Design the shaft of a 60 mm servo motor. Z runs rearward from the flange's mounting face.

- Customer's end: 14 h6, plain, ending at Z -30, with an M5 thread 12 mm deep.
- Housing hole: 16 mm, Z -2.5 to -0.8; leave a gap under 1 mm.
- Front bearing: bore 15, Z 1 to 12, inner ring 21.4 mm outside; held both ways, with a 1 mm circlip in front.
- Two rotor cores, bore 14 mm, pressed on from the rear, Z 21.7 to 74.7.
- Rear bearing: bore 10, Z 80.5 to 88.5, pushed forward by a spring.
- Encoder hub: bore 6 mm, 9 mm deep, seated at Z 92.5, held by an M3 screw on the axis that reaches in to Z 93.5.
- Loads: 245 N sideways at Z -15, 68 N inward, 3.8 N m, 4,500 rpm.
- 20,000 a year.

Everything is threaded on from one end or the other, so the diameters fall both ways from a 19 mm collar between front bearing and rotor. The collar backs the bearing's inner ring and stays below its 21.4 mm. Rearward come 14.025 for the cores, a 13 mm neck, 10 for the bearing, 9, and 6 for the hub, so each piece passes freely to its own seat.

C45 is enough. The side load puts 313 N on the front bearing, and the worst section is the 13.6 mm groove where the cores start: 4.2 N m of bending there gives 17 MPa, the 3.8 N m of torque adds 7.7 MPa of shear, and together they come to an equivalent stress of 22 MPa.

The shaft is turned from bar; the five seats are then ground between centres, so they share one axis. A relief groove 1.1 mm wide at each ground shoulder lets the wheel run out and the ring sit flat. The 15 mm journal starts at Z -1.4, inside the housing hole, and narrows the gap there to 0.5 mm.

The part in CadQuery (millimetres):

```python
"""Shaft."""

import math
import cadquery as cq

FRAME_AT = 19
FRONT_BEARING, FRONT_BEARING_AT = (15, 21.4, 35, 11), 1  # 6202: bore, inner ring, outside, width
REAR_BEARING, REAR_BEARING_AT = (10, 15.1, 26, 8), 80.5  # 6000
RETAINER_AT = FRONT_BEARING_AT + FRONT_BEARING[3]
LAMINATIONS = 151
LAMINATION_T = 0.35
STACK_PLAY = 0.15  # lets a coil's two caps pass over its tooth; the resin fills it
CORE_L = round(LAMINATIONS * LAMINATION_T + STACK_PLAY, 2)
SHOULDER_Z = 2.7  # leaves 1.5 mm of air between the end turns and earthed metal
CORE_AT = FRAME_AT + SHOULDER_Z
CORE_END_AT = CORE_AT + CORE_L
ROTOR_BORE = 14
SHAFT_D, SHAFT_OUT = 13.995, 30  # 14 h6
END_THREAD, END_CENTRE_D = (4.2, 15, 5, 12), 7.5  # DIN 332 D centre, M5
JOURNAL_AT, COLLAR_D, NECK_D, NOSE_D, HUB_SEAT_D = -1.4, 19, 13, 9, 5.99
CLIP_D = 14.3
GROOVE_W = 1.1
RELIEF_DEPTH = 0.2
HUB_AT, SHAFT_END_AT, HUB_THREAD, HUB_CENTRE_D = 92.5, 100.8, (2.5, 10, 3, 8.5), 3.8
HUB_BORE = 6


def slope(degrees):
    return math.tan(math.radians(degrees))


def revolved(points):
    """An outline of (radius, z), revolved about Z."""
    return cq.Workplane("XZ").polyline(points).close().revolve(360, (0, 0, 0), (0, 1, 0))


def drilled(d, depth, thread, thread_depth, centre_d):
    """A blind tapped hole from z = 0 down, with a 60 degree centre and the drill's point."""
    mouth = [(0, 0), (centre_d / 2, 0), (thread / 2, -(centre_d - thread) / 2 / slope(30)), (thread / 2, -thread_depth), (d / 2, -thread_depth)]
    return revolved([*mouth, (d / 2, -depth), (0, -depth - d / 2 / slope(59))])


SHAFT_LANDS = [(SHAFT_D, JOURNAL_AT), (FRONT_BEARING[0] + 0.006, RETAINER_AT), (COLLAR_D, CORE_AT), (ROTOR_BORE + 0.025, CORE_END_AT),
               (NECK_D, REAR_BEARING_AT), (REAR_BEARING[0] + 0.004, REAR_BEARING_AT + REAR_BEARING[3]), (NOSE_D, HUB_AT), (HUB_SEAT_D, SHAFT_END_AT)]
SHAFT_GROOVES = [(SHAFT_D - 2 * RELIEF_DEPTH, JOURNAL_AT - GROOVE_W), (CLIP_D, FRONT_BEARING_AT - GROOVE_W), (FRONT_BEARING[0] - 2 * RELIEF_DEPTH, RETAINER_AT - GROOVE_W),
                 (ROTOR_BORE - 2 * RELIEF_DEPTH, CORE_AT), (REAR_BEARING[0] - 2 * RELIEF_DEPTH, REAR_BEARING_AT), (HUB_BORE - 2 * RELIEF_DEPTH, HUB_AT)]
SHAFT_CHAMFER = 0.3


def shaft_profile():
    """(radius, z) from the front end to the rear end; each step has a chamfer."""
    points, start = [], -SHAFT_OUT
    for k, (d, end) in enumerate(SHAFT_LANDS):
        r = d / 2
        rises = k == 0 or SHAFT_LANDS[k - 1][0] < d
        falls = k == len(SHAFT_LANDS) - 1 or SHAFT_LANDS[k + 1][0] < d
        edge = 2 * SHAFT_CHAMFER if k == 0 else SHAFT_CHAMFER
        points += [(r - edge, start), (r, start + edge)] if rises else [(r, start)]
        points += [(r, end - edge), (r - edge, end)] if falls else [(r, end)]
        start = end
    return points


part = revolved([(0, -SHAFT_OUT), *shaft_profile(), (0, SHAFT_END_AT)])
for d, z in SHAFT_GROOVES:
    part = part.cut(cq.Workplane("XY", origin=(0, 0, z)).circle(COLLAR_D).circle(d / 2).extrude(GROOVE_W))
part = part.cut(drilled(*END_THREAD, END_CENTRE_D).rotate((0, 0, 0), (1, 0, 0), 180).translate((0, 0, -SHAFT_OUT)))
part = part.cut(drilled(*HUB_THREAD, HUB_CENTRE_D).translate((0, 0, SHAFT_END_AT)))

result = part
```
